- Shares one air supply among five digits, on the wrist of a rehabilitation glove.
- Datum: on the wrist cloth, under the middle of the lid's front edge; y toward the fingers, z up.
- Lid: 60 x 33 mm, running back from y = 0, rear corners of 9 radius, underside at z = 12. The joint must be airtight.
- Four finger stopcocks in front, at x = ±8.15 and ±24.45, z = 8.5. Each has a key 7 wide, 5 high and 1.2 deep, then a 4.2 spigot reaching 3 mm in from the front face at y = -0.5. They come down to z = 2.2.
- Thumb tube and supply hose, soft, 6 x 3.5 mm, leave at the rear at x = -16.3 and +16.3.
- The cloth below is 2 mm neoprene, which runs on under the stopcocks as far as x = 16, where it turns down round the heel of the hand.
- Air: +80 to -55 kPa.
- 20,000 a year.

Five outlets from one inlet need no channels, only a common room, so this is an open ABS tray with 2 mm walls and floor. The lid is welded on along a 0.4 mm ridge.

The room measures about 55 x 27 mm, so 80 kPa lifts the lid with some 117 N. Two 3 mm posts at x = ±9 are welded to it too and tie its middle to the floor.

The front wall is 3 mm, the length of the spigots. Pockets 1.2 deep take the stopcocks' keys, so a twist on a handle doesn't work on the round spigot. At the rear, two barbs of 4.7 stretch the 3.5 tubes.

A flange carries the part on the cloth. It runs forward under three of the stopcocks, 1.5 thick beneath their 2.2, with ten 1.6 mm stitch holes at 4 mm pitch. Seven small ribs stand on each side.

The part in CadQuery (millimetres):

```python
"""Manifold. One room that feeds all five digits."""

import math
import cadquery as cq

DRAFT, PIN_DRAFT = 1, 0.6
FINGERS = ("index", "middle", "ring", "little")
BARB_D, BARB_L, BARB_RISE, AIRWAY_D, INLET_D = 4.1, 7, 0.3, 2, 2.2  # for tube of 3 to 3.5 bore
PLATE_W = 60
PLATE_L = 33
PLATE_R = 9
PLATE_FRONT_R = 2.5
MANIFOLD_H, MANIFOLD_INSET, MANIFOLD_WALL, MANIFOLD_FRONT = 12, 0.5, 2, 3
GRIP_RIBS, GRIP_RIB_D, GRIP_RIB_PITCH, GRIP_RIB_Y = 7, 1.2, 2.8, -4  # on each side of the manifold, from the front
POST_D, POST_X = 3, 9  # they tie the plate to the floor against the pressure
DIRECTOR_W, DIRECTOR_H = 0.7, 0.4  # energy director, of 60 degrees on the rim and 90 on the posts, drawn before it melts
SEWING_X, SEWING_L, SEWING_T = (-27, 16), 9, 1.5  # the manifold's sewing flange, under the valves
STITCH_HOLE, STITCH_PITCH, STITCH_HOLES = 1.6, 4, 10
PORT_Z = 8.5
VALVE_PITCH = 16.3
SPIGOT_D, VALVE_KEY = 4.2, (7, 5, 1.2)  # the rectangular key clocks a valve in the manifold and takes the hand's load
VALVE_PLAY = 0.06


def turned(profile):
    """A solid of revolution about z from (radius, z)."""
    return cq.Workplane("XZ").polyline(profile).close().revolve(360, (0, 0, 0), (0, 1, 0))


def barb(d=BARB_D):
    """A hose tail that stands on z = 0; its root sinks into what carries it."""
    r = d / 2
    return turned([(0, -1), (r, -1), (r, 3), (r + BARB_RISE, 3), (r + BARB_RISE, 3.5), (r - 0.05, BARB_L), (0, BARB_L)])


def core_pin(d, start, end):
    """A bore that is d across at start and widens toward end."""
    grow = abs(end - start) * math.tan(math.radians(PIN_DRAFT))
    return turned([(0, start), (d / 2, start), (d / 2 + grow, end), (0, end)])


def at_rear_port(shape, side):
    """Turn z to -y and move to a port behind: thumb (-1) or supply (1)."""
    return shape.rotate((0, 0, 0), (1, 0, 0), 90).translate((side * VALVE_PITCH, MANIFOLD_INSET - PLATE_L, PORT_Z))


def plate_outline(z, inset, front_inset=None):
    front = inset if front_inset is None else front_inset
    x, rear = PLATE_W / 2 - inset, inset - PLATE_L
    r, front_r = PLATE_R - inset, max(PLATE_FRONT_R - inset, 0.6)
    return (
        cq.Workplane("XY", origin=(0, 0, z))
        .moveTo(r - x, rear)
        .lineTo(x - r, rear)
        .tangentArcPoint((r, r))
        .lineTo(x, -front - front_r)
        .tangentArcPoint((-front_r, front_r))
        .lineTo(front_r - x, -front)
        .tangentArcPoint((-front_r, -front_r))
        .lineTo(-x, rear + r)
        .tangentArcPoint((r, -r))
        .close()
    )


def manifold_room():
    return plate_outline(MANIFOLD_H, MANIFOLD_INSET + MANIFOLD_WALL, MANIFOLD_INSET + MANIFOLD_FRONT).extrude(MANIFOLD_WALL - MANIFOLD_H, taper=DRAFT)


def valve_seats():
    """The seats of the four valves in front."""
    wide, high, deep = VALVE_KEY
    front = cq.Workplane("XZ", origin=(0, 0, PORT_Z)).rarray(VALVE_PITCH, 1, len(FINGERS), 1)
    keys = front.rect(wide + VALVE_PLAY, high + VALVE_PLAY).extrude(MANIFOLD_INSET + deep)
    spigots = front.circle((SPIGOT_D + VALVE_PLAY) / 2).extrude(MANIFOLD_INSET + MANIFOLD_FRONT + 10 * VALVE_PLAY)
    return keys, spigots


def sewing_flange():
    flange = (
        cq.Workplane("YZ", origin=(SEWING_X[0], 0, 0))
        .polyline([(-2, 0), (SEWING_L, 0), (SEWING_L, SEWING_T - 0.2), (-2, SEWING_T)])
        .close()
        .extrude(SEWING_X[1] - SEWING_X[0])
    )
    stitch_holes = (
        cq.Workplane("XY", origin=(sum(SEWING_X) / 2, SEWING_L - 3, 0))
        .rarray(STITCH_PITCH, 1, STITCH_HOLES, 1)
        .circle(STITCH_HOLE / 2)
        .extrude(SEWING_T)
    )
    return flange.cut(stitch_holes)


def rim_director():
    outer = plate_outline(MANIFOLD_H, MANIFOLD_INSET + (MANIFOLD_WALL - DIRECTOR_W) / 2).extrude(DIRECTOR_H, taper=30)
    inner = plate_outline(MANIFOLD_H, MANIFOLD_INSET + (MANIFOLD_WALL + DIRECTOR_W) / 2).extrude(DIRECTOR_H, taper=-30)
    return outer.cut(inner)


part = plate_outline(PORT_Z, MANIFOLD_INSET).extrude(MANIFOLD_H - PORT_Z, taper=DRAFT)
part = part.union(plate_outline(PORT_Z, MANIFOLD_INSET).extrude(-PORT_Z, taper=DRAFT))

rib = turned([(0, 0), (GRIP_RIB_D / 2 - 0.15, 0), (GRIP_RIB_D / 2, PORT_Z), (GRIP_RIB_D / 2 - 0.06, MANIFOLD_H), (0, MANIFOLD_H)])
for side in (-1, 1):
    for k in range(GRIP_RIBS):
        part = part.union(rib.translate((side * (PLATE_W / 2 - MANIFOLD_INSET - 0.15), GRIP_RIB_Y - GRIP_RIB_PITCH * k, 0)))
    part = part.union(at_rear_port(barb(), side))

part = part.union(sewing_flange()).union(rim_director()).cut(manifold_room())

post_h = MANIFOLD_H - MANIFOLD_WALL
post = turned([
    (0, 0),
    (POST_D / 2 + 0.1, 0),
    (POST_D / 2 - 0.1, post_h),
    (DIRECTOR_W, post_h),
    (DIRECTOR_W - DIRECTOR_H, post_h + DIRECTOR_H),
    (0, post_h + DIRECTOR_H),
])
for side in (-1, 1):
    part = part.union(post.translate((side * POST_X, -PLATE_L / 2, MANIFOLD_WALL)))

for seats in valve_seats():
    part = part.cut(seats)
for side, d in ((-1, AIRWAY_D), (1, INLET_D)):
    part = part.cut(at_rear_port(core_pin(d, -MANIFOLD_WALL - 0.3, BARB_L), side))

result = part
```
